Every powered joint of this walking exoskeleton turns its drive through a right angle and halves its speed at the same time. The pinion exists; its mating wheel is wanted.

- Pinion: straight bevel, 16 teeth, module 2, 20 degrees, with stub teeth of 1.6 mm addendum on a 10 mm face. The axes cross at 90 degrees.
- Shaft: 17 mm in diameter, with seats 3 mm deep for 5 × 5 × 20 mm DIN 6885 keys wherever they are needed.
- A shim rests on the shaft's collar and supports the wheel's back, 37 mm from the point where the axes cross. A spacer, cut to length, presses on its front.
- The cavity round the wheel is 67 mm in diameter.
- Output torque is 29.5 N m continuously and 55 N m for seconds, in both directions, under grease.
- Thirty a year.

Halving the speed of 16 teeth takes 32, which gives an outside diameter of 65.4 mm in the 67 mm cavity.

At 55 N m the teeth carry 55 / 0.0275 = 2.0 kN at mid-face. By the Lewis formula that is 2,000 / (10 × 1.72 × 0.43) = 270 MPa at the root. 16MnCr5, case-hardened, takes this with a hard flank over a tough core.

One key would bear 6,470 / (15 × 2) = 216 MPa. Two, set opposite each other, halve it to 108 MPa, and both keyways are broached in one stroke. The bore is 21 mm long to hold the 20 mm keys. The 27 mm hub leaves 2.7 mm of metal over each keyway.

The blank is turned and the teeth are milled. After hardening, the flanks are smoothed in a vibratory bowl and the bore is ground true. Each tooth is thinned by 0.08 mm for backlash.

CAD program (FreeCAD, mm):

```python
"""Bevel wheel."""

from math import acos, atan2, cos, hypot, pi, radians, sin, tan
import FreeCAD as App
import Part
from FreeCAD import Vector

LEAD_IN = 0.5
SHAFT_BEARING = (17, 35, 10)
GEARHEAD_Z = 72
MODULE, PINION_TEETH, WHEEL_TEETH, PRESSURE_ANGLE = 2, 16, 32, 20
TOOTH_FACE, ADDENDUM, DEDENDUM, THINNING = 10, 1.6, 2.5, 0.08
CONE_DISTANCE = MODULE * hypot(PINION_TEETH, WHEEL_TEETH) / 2
TOE = 1 - TOOTH_FACE / CONE_DISTANCE
WHEEL_HUB_D, WHEEL_FACE, WHEEL_END = 27, 16, 37
WHEEL_KEY = (5, 20, 3.0, 2.3)
WHEEL_KEY_ANGLES = (0, 180)


def half_section(profile):
    outside, inside = profile  # (diameter, z) from the low end up
    points = [Vector(d / 2, 0, z) for d, z in dict.fromkeys(outside + inside[::-1])]
    return Part.Face(Part.makePolygon(points + points[:1]))


def pin_of(d, z0, z1, c=LEAD_IN):
    return [(d - 2 * c, z0), (d, z0 + c), (d, z1 - c), (d - 2 * c, z1)]


def bore_of(d, z0, z1, c=LEAD_IN):
    return [(d + 2 * c, z0), (d, z0 + c), (d, z1 - c), (d + 2 * c, z1)]


def pitch_angle(teeth):
    return atan2(teeth, PINION_TEETH + WHEEL_TEETH - teeth)


def on_cone(teeth, along, height):
    """(diameter, z from the apex) at a share of the cone distance, and a height over the pitch cone as measured at the heel."""
    a = pitch_angle(teeth)
    return 2 * along * (CONE_DISTANCE * sin(a) + height * cos(a)), along * (CONE_DISTANCE * cos(a) - height * sin(a))


def tooth_gap(teeth, along):
    """The section of one tooth gap: involute flanks on the back cone, and a round root."""
    a, alpha = pitch_angle(teeth), radians(PRESSURE_ANGLE)

    def point(h, w):
        return Vector(along * CONE_DISTANCE * sin(a) + h * cos(a), w, along * CONE_DISTANCE * cos(a) - h * sin(a))

    pitch_r, flank, other = CONE_DISTANCE * tan(a), [], []
    for k in range(7):
        r = pitch_r - ADDENDUM + k * (2 * ADDENDUM + 0.6) / 6
        roll = acos(min(pitch_r * cos(alpha) / r, 1))
        half = (pi * MODULE / 2 + THINNING) / (2 * pitch_r) - (tan(alpha) - alpha) + tan(roll) - roll
        h, w = along * (r * cos(half) - pitch_r), along * r * sin(half)
        flank.append(point(h, w))
        other.append(point(h, -w))
    side, other_side = Part.BSplineCurve(), Part.BSplineCurve()
    side.interpolate(flank)
    other_side.interpolate(other[::-1])
    return Part.Wire([
        side.toShape(),
        Part.LineSegment(flank[-1], other[-1]).toShape(),
        other_side.toShape(),
        Part.Arc(other[0], point(-along * DEDENDUM, 0), flank[0]).toShape(),
    ])


WHEEL_TOE, WHEEL_HEEL = on_cone(WHEEL_TEETH, TOE, ADDENDUM), on_cone(WHEEL_TEETH, 1, -4.5)
WHEEL = ([WHEEL_TOE, on_cone(WHEEL_TEETH, 1, ADDENDUM), WHEEL_HEEL, (WHEEL_HUB_D + 1.6, WHEEL_HEEL[1]), (WHEEL_HUB_D, WHEEL_HEEL[1] + 0.8)]
         + pin_of(WHEEL_HUB_D, 0, WHEEL_END)[2:],
         [WHEEL_TOE, (43, WHEEL_FACE)] + bore_of(SHAFT_BEARING[0], WHEEL_FACE, WHEEL_END))
blank = WHEEL
teeth = WHEEL_TEETH
bore = SHAFT_BEARING[0]
key = WHEEL_KEY
key_start = 0
key_angles = WHEEL_KEY_ANGLES

origin, axis = Vector(0, 0, 0), Vector(0, 0, 1)
start_angle = 180 / teeth

gap = Part.makeLoft([tooth_gap(teeth, 0.6), tooth_gap(teeth, 1.05)], True, True)
gaps = [gap.rotated(origin, axis, start_angle + i * 360 / teeth) for i in range(teeth)]

keyway = Part.makeBox(bore / 2 + key[3], key[0], GEARHEAD_Z, Vector(0, -key[0] / 2, key_start))
keyways = [keyway.rotated(origin, axis, a) for a in key_angles]

# the seam of the revolved blank lies in a tooth gap, so that it splits no tooth
gear = half_section(blank).rotated(origin, axis, start_angle).revolve(origin, axis, 360)
gear = gear.cut(gaps).cut(keyways)

result = gear
Part.show(result)
```
